An encoder's loom, 4 mm thick and with its plug already on, passes through a window in a motor's iron wall, and this part closes the window round it, so that the loom does not chafe and brake dust stays out of the winding. The window is 20 mm across; from the brake's side it is opened to 22 mm, 3.3 mm deep. The loom runs through 7.5 mm outward of the window's centre. A flat steel brake plate is later bolted down level with the mouth of that recess, and covers it up to 3 mm outward of the centre; beyond the plate the wall stands 1.5 mm higher, so the recess is 4.8 mm deep there. The place reaches about 100 °C, and 1,500 are wanted a year.

Since the plug is on before the wall is closed, the part must go round the loom from the side. A round 4 mm hole, 7.5 mm from the centre, lies against the loom, and a mere knife slit from it to the rim lets the disc open to go round.

A plain notch, 4 mm wide right out to the rim, would fail on the loom's outer side: about 3.5 mm² of the window would stay open to brake dust, and the loom need shift only 0.5 mm to rub on the iron edge. With the slit, 1.65 mm of rubber lies between loom and rim. The knife takes no rubber out, and the recess, narrower than the disc, presses the slit shut; the model shows it 0.1 mm wide.

Silicone stands the heat and is soft enough to seal by squeezing. A flat shape of one thickness can be die-cut from sheet, so no mould is needed.

The disc is 22.3 mm across, 0.3 mm over the recess, and stays put while the brake is fitted. It is 4 mm thick in a recess that is 3.3 mm deep under the plate. The brake plate presses the covered part down by the 0.7 mm that stands proud, and the rubber bulges toward the loom. The ledge round the 20 mm window carries it from below, so it needs no screw or glue.

The model, in FreeCAD:

```python
"""Signal grommet."""

import FreeCAD as App
import Part
from FreeCAD import Vector

LOOM_D = 4
GROMMET_D = 22
GROMMET_T = 4
GROMMET_GRIP = 0.3
GROMMET_SLIT = 0.1  # a knife cut, which takes no rubber out; it is drawn this wide only to show
LEAD_HOLES = {"earth": (7.5, -35), "brake": (8.2, 35), "encoder": (7.5, 0)}  # where each lead lies in its grommet: radius, and angle from outward; earth and brake belong to another window's grommet


def grommet(*leads):
    """A plug for a window in the motor's iron wall; its holes are slit to the rim, so it goes in after the leads. x points outward."""
    plug = Part.makeCylinder((GROMMET_D + GROMMET_GRIP) / 2, GROMMET_T)
    for name, d, count in leads:
        r, angle = LEAD_HOLES[name]
        hole = Part.makeBox(d, count * d, GROMMET_T, Vector(r - d / 2, -count * d / 2, 0))
        upright = [e for e in hole.Edges if e.BoundBox.ZLength > GROMMET_T / 2]
        hole = hole.makeFillet(0.49 * d, upright)
        slit = Part.makeBox(GROMMET_D, GROMMET_SLIT, GROMMET_T, Vector(r, -GROMMET_SLIT / 2, 0))
        for tool in (hole, slit):
            plug = plug.cut(tool.rotated(Vector(0, 0, 0), Vector(0, 0, 1), angle))
    return plug


result = grommet(('encoder', LOOM_D, 1))
Part.show(result)
```
